- Closes the rear of a robot's base and carries the base's outside connections; it comes off for service with its lines attached.
- Base: a flat face with an 88 x 140 mm window, its corners rounded to 6 mm. Six M4 threads at x ±50 and y −68, 0 and 68 from the window's middle.
- To carry, from outside: a size 10B connector (body 43 x 93, cut-out 35 x 60, four M4 on 32 x 83); a 15-pin D-sub (cut-out 29 x 11.6, jack posts 33.3 apart); three M12 air unions, 14 mm across flats.
- To carry, inside: a 52 x 32 mm circuit board with M3 holes on 44 x 24, held 6 mm off; a clip for a 14.5 x 25 mm cell; an M4 earth terminal.
- Everything inside must pass the window.
- Load: plugging by hand. Dry air, 400 a year.

This is a flat plate full of cut-outs, so 2 mm DC01 steel, laser cut and zinc plated, does it without tooling. At 112 x 160 mm it laps the window by 12 mm at the sides and 10 mm at top and bottom, enough for the six screws.

The large connector takes the right half, its middle at x 18, y 20. The D-sub stands upright beside it, because lying down its 39 mm flange would leave less than 3 mm to the connector. The three unions follow below it at 18 mm pitch, which leaves about 2 mm between the corners of their hexagons.

The board goes in the lower left corner, 2 mm inside the window's side edge and 3 mm above its lower one. At 2 mm from both, its square corner would come within 0.34 mm of the window's rounded one, and the plate can shift 0.25 mm on its screws, so the board might catch there. With the four standoff holes at y −63 and −39, that corner has 1 mm. The board stands on four press-in standoffs in 4.2 mm holes, so no screw shows outside and the board comes off from behind alone. The cell's clip has its own screw at the lower right. The D-sub's opening runs out into the holes of its jack posts, so one contour cuts all three.

The part in build123d (millimetres):

```python
"""Connector plate."""

from build123d import *

SHEET = 2
CLEAR = {3: 3.4, 4: 4.5, 5: 5.5, 8: 9}  # ISO 273 medium
STANDOFF_HOLE = {3: 4.2, 4: 7.1}
PLATE_SIZE = (112, 160)
PLATE_SCREWS = [(x, y) for x in (-50, 50) for y in (-68, 0, 68)]
UNION_THREAD = 12
DSUB_CUTOUT = (29, 11.6)
DSUB_SPAN = 33.3
INLET_AT, INLET_CUTOUT, INLET_HOLES = (18, 20), (35, 60), (32, 83)  # heavy-duty housing, size 10B
PLATE_DSUB_AT = (-26, 46)
PLATE_UNIONS = [(-26, y) for y in (12, -6, -24)]
PLATE_EARTH = (-8, -30)
CLIP_SCREW = (25, -40)
BOARD_AT = (-16, -51)  # the board's corner clears the window's rounded one by 1 mm
BOARD_HOLES = [(x, y) for x in (-22, 22) for y in (-12, 12)]
UP = (Align.CENTER, Align.CENTER, Align.MIN)


def holes(places, d, start, end):
    """Round holes along z, from one height to another."""
    with Locations(*[(x, y, min(start, end)) for x, y in places]):
        Cylinder(d / 2, abs(end - start), align=UP, mode=Mode.SUBTRACT)


def dsub_cutout():
    """The opening for the shell, run out into the holes of the two jack posts."""
    with BuildSketch() as cutout:
        RectangleRounded(*DSUB_CUTOUT, 2)
        SlotCenterToCenter(DSUB_SPAN, 3.2)
    return cutout.sketch


INLET_SCREWS = [(INLET_AT[0] + x * INLET_HOLES[0] / 2, INLET_AT[1] + y * INLET_HOLES[1] / 2) for x in (-1, 1) for y in (-1, 1)]
BOARD_POSTS = [(BOARD_AT[0] + x, BOARD_AT[1] + y) for x, y in BOARD_HOLES]

with BuildPart() as plate:
    with BuildSketch():
        RectangleRounded(*PLATE_SIZE, 5)
        with Locations(INLET_AT):
            RectangleRounded(*INLET_CUTOUT, 3, mode=Mode.SUBTRACT)
        with Locations(PLATE_DSUB_AT):
            add(dsub_cutout(), rotation=90, mode=Mode.SUBTRACT)
    extrude(amount=SHEET)
    for places, d in ((PLATE_SCREWS + INLET_SCREWS + [PLATE_EARTH, CLIP_SCREW], CLEAR[4]), (PLATE_UNIONS, UNION_THREAD + 0.3), (BOARD_POSTS, STANDOFF_HOLE[3])):
        holes(places, d, 0, SHEET)

result = plate.part
```
